In a robot's wheel suspension a sliding tube carries a coil spring and must meet a solid end stop. One small part on the tube's end is to seat the spring, hold a rubber ring and form that stop. 480 a year.

Datum: the spring's seat, z up, on the axis of a fixed 12 mm rod that runs through everything.

- Tube: 22 mm outside, with a spigot of 17.97 mm that ends at z = −2; its shoulder is at −5.2.
- Spring: 22 mm outside, 17.6 mm inside, seated at z = 0.
- An aluminium bridge lies at z = 26 and comes nearer by up to 6 mm, where the stop must act.
- Urethane ring: 16.5 mm outside, 13.8 mm bore, 14 mm long. It must touch after 2.5 mm of travel.
- Hard-stop load: 4.5 kN, if one of a pair takes it all.
- Dry, some dust.

Three heights follow from the travel. The hard stop ends at 26 − 6 = 20 mm. The ring's top must be at 26 − 2.5 = 23.5 mm, so it rests on a step at 9.5 mm and stands 3.5 mm proud until it is squeezed flush.

Between rod and ring there is little room. The bore is 12.4 mm, which clears the rod, and the neck is 14 mm, on which the 13.8 mm ring grips. That leaves a wall of 0.8 mm. Its end face, less a 0.1 mm chamfer, has 29 mm², so 4.5 kN presses with about 156 MPa. C45 steel takes that repeatedly in so thin a wall.

Below the step the body is 16.5 mm across and guides the spring with 0.55 mm of room each side. The flange is 22 mm, like the spring and the tube. An 18 mm counterbore, 3 mm deep, centres the part on the spigot. All faces are round about one axis, so it is turned from bar and then blackened.

The model, in FreeCAD:

```python
"""Stop sleeve. It seats the spring on z = 0 and guides it, and wears the bump stop on its neck, whose end meets the bridge as the hard stop."""

import math
import FreeCAD as App
import Part
from FreeCAD import Vector

BUMP = 6
BUFFER_TOUCH = 2.5
SPIGOT_D, SPIGOT_H, STOP_FLANGE, STOP_NECK_D, STOP_BORE = 18, 3, 2, 14, 12.4  # a steel stop sleeve caps each guide sleeve
SPRING_D = 22
SPRING_FITTED = 26
BUFFER_D = 16.5
BUFFER_H = 14


def broken(outline):
    """An outline of (radius, z) corners; a third number chamfers that corner."""
    points = []
    for before, (r, z, *chamfered), after in zip(outline[-1:] + outline[:-1], outline, outline[1:] + outline[:1]):
        for other in (before, after) if chamfered else ():
            share = chamfered[0] / math.dist(other[:2], (r, z))
            points.append((r + (other[0] - r) * share, z + (other[1] - z) * share))
        points += [] if chamfered else [(r, z)]
    return points


def turned(outline):
    points = [Vector(r, 0, z) for r, z in broken(outline)]
    section = Part.Face(Part.makePolygon(points + points[:1]))
    return section.revolve(Vector(0, 0, 0), Vector(0, 0, 1), 360)


STOP_H, BUFFER_Z = SPRING_FITTED - BUMP, SPRING_FITTED - BUFFER_TOUCH - BUFFER_H
STOP_SLEEVE = [(SPIGOT_D / 2, -STOP_FLANGE - SPIGOT_H, 0.3), (SPRING_D / 2, -STOP_FLANGE - SPIGOT_H, 0.3), (SPRING_D / 2, 0), (BUFFER_D / 2, 0), (BUFFER_D / 2, BUFFER_Z), (STOP_NECK_D / 2, BUFFER_Z),
               (STOP_NECK_D / 2, STOP_H, 0.1), (STOP_BORE / 2, STOP_H), (STOP_BORE / 2, -STOP_FLANGE), (SPIGOT_D / 2, -STOP_FLANGE)]

result = turned(STOP_SLEEVE)
Part.show(result)
```
